Each wheel arm of a tracked robot swings through up to 35° on a fixed pin that stands out from a 10 mm steel side plate with a 40.3 mm hole. From the plate's outer face, the arm's two flanged bronze bushes, 35 mm in nominal bore and 0.08 tighter once pressed in, reach from 52 to 102 mm, and the arm's middle plane lies at 90. If half the robot's weight lands on one front wheel, the pin takes 4.3 kN in that plane; the arm must come off for service in a muddy, wet place, and 1,600 pins are needed a year.

The pin is a cantilever, so it is thick where the bending is greatest. It is turned from S355, which can be welded to the plate: a 40 mm spigot, 8 mm long, centres it, and a 55 mm shank carries it out to the arm.

At the plate the moment is 4.3 kN × 90 mm = 387 N m, or 24 MPa in the shank and 62 MPa if the spigot carried it alone. At the shoulder, 38.2 mm from the load, the thinner journal sees 40 MPa.

The journal is 34.86 mm: 35 less 0.08 for the bushes closing and 0.06 of running play. It runs from 51.8 to 102.2 mm, so the bushes have 0.2 mm at each end and stay free when a washer is drawn up against the pin. An M10 thread, 20 mm deep, takes the washer's screw. With the track and the damper's upper bolt off, the arm slides off once that screw is out.

CAD program (CadQuery, mm):

```python
"""Pivot pin."""

import cadquery as cq

PRESS = 0.08
PLAY = 0.06  # clearance of running and sliding fits, taken off the shaft
HULL_X = 225
TRACK_X = 325
PLATE_T = 10
PLATE_FACE = HULL_X + PLATE_T - TRACK_X  # outer face of the side plate, from the middle of the track
PIVOT_PIN_D = 35
PIVOT_ENDS = (-35, 25)
PIVOT_FLOOR = 9
BUSH_FLANGE = 3
PITCH = 1.5  # M10

PIN_SHOULDER, PIN_END = PIVOT_ENDS[0] - BUSH_FLANGE - 0.2, PIVOT_FLOOR + BUSH_FLANGE + 0.2

d = PIVOT_PIN_D - PLAY - PRESS  # the bushes close as they are pressed in
pin = (
    cq.Workplane("XY", origin=(0, 0, PLATE_FACE - 8))
    .circle(40 / 2)
    .extrude(8)
    .faces("<Z").edges().chamfer(1)
    .faces(">Z").workplane()
    .circle(55 / 2)
    .extrude(PIN_SHOULDER - PLATE_FACE)
    .faces(">Z").edges().chamfer(1)
    .faces(">Z").workplane()
    .circle(d / 2)
    .extrude(PIN_END - PIN_SHOULDER)
    .faces(">Z").edges().chamfer(1)
)

# Blind thread, with the tap drill three pitches deeper
pin = pin.faces(">Z").workplane(origin=(0, 0, PIN_END)).hole(10, 20)
pin = pin.faces(">Z").workplane(origin=(0, 0, PIN_END)).hole(10 - PITCH, 20 + 3 * PITCH)

result = pin
```
